This is the small moving plate at the bottom of a delta robot; every gram of it costs pace. Datum: the tool axis and the plane of six rod balls.

- The balls stand in three pairs, 120° apart, 57 mm from the axis and 108 mm apart in each pair. Their studs lie level along the pair's line, with shoulders 22 mm inside the ball's middle and M8 threads 12 mm long.
- Rods leave upwards. From upright they lean up to 62° outwards from the tool axis, and up to 36° along the pair's line.
- A bearing 25 × 41 × 8 carries the tool spindle, its underside 3 mm below datum. Above it goes a ring Ø58 × 3 with six M3 on Ø50.
- The spindle's flange, Ø40, turns below, from 6 to 20 mm down.
- A Ø5 gauge pin from below, 28 mm from the axis and midway between two pairs, zeroes the tool.

Loads: 300 N at each ball, 3 kg of payload. 200 a year.

Three arms, each 64 mm wide and 67 mm long, put a flat face behind every stud. I mill them in one piece from 7075, which holds the M8 threads well at low mass. The threads are 15 mm deep.

The plate reaches from 10 mm above the balls' plane to 12 mm below it. That holds the bearing, its retainer and part of the tool flange. The bearing drops in from above onto a 2 mm lip. Its seat is 7.8 mm deep, so the retainer clamps the ring. Below the lip a Ø42 recess takes the turning flange with 1 mm to spare all round, which keeps the tool close to the balls.

A slot 46 × 14 mm through each arm removes metal between bearing and studs; 6.5 mm stays beside the stud threads. The outer edges have 5 mm bevels, so that leaning rods clear them. The gauge pin's hole is 6 mm deep.

The model, in build123d:

```python
"""Platform. z = 0 is the plane of the six balls."""

import math
from build123d import *

ARM_AZIMUTHS = (-90, 30, 150)
PLATFORM_R = 57
PITCH = {3: 0.5, 4: 0.7, 5: 0.8, 6: 1, 7: 0.75, 8: 1.25, 10: 1.5, 12: 1.75, 20: 1.5, 25: 1.5}
TAP_DRILL = {3: 2.5, 4: 3.3, 5: 4.2, 6: 5, 8: 6.8, 10: 8.5, 12: 10.2, 20: 18.5, 25: 23.5}
DRILL_ANGLE = 140
LEAD_IN = 0.5
BEARING_D = 41
BEARING_WIDTH = 8
BEARING_LIP = 2
LIP_BORE = 36
BEARING_SEAT = BEARING_WIDTH - 0.2  # the ring stands proud, so that the retainer clamps it
RETAINER_PCD = 50
RETAINER_RECESS = 59
RETAINER_TAP = 6
ELBOW_WIDTH = 64
STUD_THREAD = 8
STUD_TAP = 15
PLATFORM_UNDER, PLATFORM_OVER, PLATFORM_REACH, PLATFORM_FILLET, PLATFORM_EDGE, PLATFORM_BEVEL = 12, 10, 67, 6, 2, 5
WINDOW_X, WINDOW_LENGTH, WINDOW_WIDTH = 39.5, 46, 14
TOOL_DROP = 20
TOOL_FLANGE_THICK = 14
TOOL_FLANGE_GAP = 1
TOOL_GAUGE_AT, TOOL_GAUGE_DEPTH = (0, 28), 6  # a two-pin gauge between this hole and the flange's pin hole zeroes the tool axis
LIP_Z = TOOL_FLANGE_THICK + TOOL_FLANGE_GAP - TOOL_DROP
RECESS_Z = LIP_Z + BEARING_LIP + BEARING_SEAT
TOOL_FLANGE = 40
TOOL_PIN = 5


def sin(a):
    return math.sin(math.radians(a))


def cos(a):
    return math.cos(math.radians(a))


def tan(a):
    return math.tan(math.radians(a))


def polar(r, a):
    return (r * cos(a), r * sin(a))


def ring(d, count, start=0):
    """Points on a pitch circle."""
    return [polar(d / 2, start + 360 * k / count) for k in range(count)]


def turn(point, a):
    return (point[0] * cos(a) - point[1] * sin(a), point[0] * sin(a) + point[1] * cos(a))


def half_section(points):
    """A closed outline of (radius, z) points, to be revolved about Z."""
    return Face(Wire.make_polygon([(r, 0, z) for r, z in points]))


def revolved(points):
    return Solid.revolve(half_section(points), 360, Axis.Z)


def point_length(d):
    return d / 2 / tan(DRILL_ANGLE / 2)


def tap_drill_depth(m, depth):
    return depth + math.ceil(3 * PITCH[m])


def tap_drill_short(m, depth):
    """The least that a bottoming tap needs."""
    return depth + 2 * PITCH[m]


def tapped(m, depth, drill_depth=tap_drill_depth):
    """A blind tapped hole down from z = 0."""
    core, floor = TAP_DRILL[m] / 2, drill_depth(m, depth)
    return revolved([(0, 0), (m / 2, 0), (m / 2, -depth), (core, -depth), (core, -floor), (0, -floor - point_length(2 * core))])


def through(d, depth):
    return revolved([(0, 0), (d / 2, 0), (d / 2, -depth), (0, -depth)])


def seat(d, depth):
    """A flat-bottomed bore down from z = 0, with its lead-in."""
    return revolved([(0, 0), (d / 2 + LEAD_IN, 0), (d / 2, -LEAD_IN), (d / 2, -depth), (0, -depth)])


def holes(tool, points, z=0, plane=Plane.XY):
    """Cuts the tool from the part being built, at each point of the plane."""
    add([plane.location * Pos(x, y, z) * tool for x, y in points], mode=Mode.SUBTRACT)


def from_below(points):
    """The same points for Plane.YX, whose holes go upward."""
    return [(y, x) for x, y in points]


CENTRE = [(0, 0)]
RETAINER_SCREWS = ring(RETAINER_PCD, 6)


def bearing_housing(top, floor):
    """Cuts the recess of a retainer, its threads, and under it the bearing's seat and lip."""
    holes(through(RETAINER_RECESS, top - floor), CENTRE, top)
    holes(seat(BEARING_D, BEARING_SEAT), CENTRE, floor)
    holes(through(LIP_BORE, BEARING_SEAT + BEARING_LIP), CENTRE, floor)
    holes(tapped(3, RETAINER_TAP, tap_drill_short), RETAINER_SCREWS, floor)


def platform_outline():
    with BuildSketch() as outline:
        with PolarLocations(0, 3, ARM_AZIMUTHS[0]):
            Rectangle(PLATFORM_REACH, ELBOW_WIDTH, align=(Align.MIN, Align.CENTER))
        fillet([v for v in outline.vertices() if math.hypot(v.X, v.Y) < PLATFORM_R], PLATFORM_FILLET)
        fillet([v for v in outline.vertices() if math.hypot(v.X, v.Y) > PLATFORM_R], PLATFORM_EDGE)
    return outline.sketch


def platform_windows():
    with BuildSketch() as windows:
        with PolarLocations(WINDOW_X, 3, ARM_AZIMUTHS[0]):
            SlotOverall(WINDOW_LENGTH, WINDOW_WIDTH, rotation=90)
    return windows.sketch


with BuildPart() as platform:
    extrude(Pos(0, 0, -PLATFORM_UNDER) * platform_outline(), amount=PLATFORM_UNDER + PLATFORM_OVER)
    for a in ARM_AZIMUTHS:  # the bevels clear rods that lean outwards and along the pair's line at once
        with BuildSketch(Plane.XZ.rotated((0, 0, a))):
            with Locations((PLATFORM_REACH, PLATFORM_OVER), (PLATFORM_REACH, -PLATFORM_UNDER)):
                RegularPolygon(PLATFORM_BEVEL, 4)
        extrude(amount=ELBOW_WIDTH, both=True, mode=Mode.SUBTRACT)
    extrude(platform_windows(), amount=PLATFORM_UNDER, both=True, mode=Mode.SUBTRACT)
    bearing_housing(PLATFORM_OVER, RECESS_Z)
    holes(through(TOOL_FLANGE + 2 * TOOL_FLANGE_GAP, PLATFORM_UNDER + LIP_Z), CENTRE, LIP_Z)
    holes(seat(TOOL_PIN, TOOL_GAUGE_DEPTH), from_below([TOOL_GAUGE_AT]), PLATFORM_UNDER, Plane.YX)
    for a in ARM_AZIMUTHS:
        for side in (-1, 1):
            face = Plane((*turn((PLATFORM_R, side * ELBOW_WIDTH / 2), a), 0), z_dir=(*turn((0, side), a), 0))
            holes(tapped(STUD_THREAD, STUD_TAP), CENTRE, 0, face)

result = platform.part
```
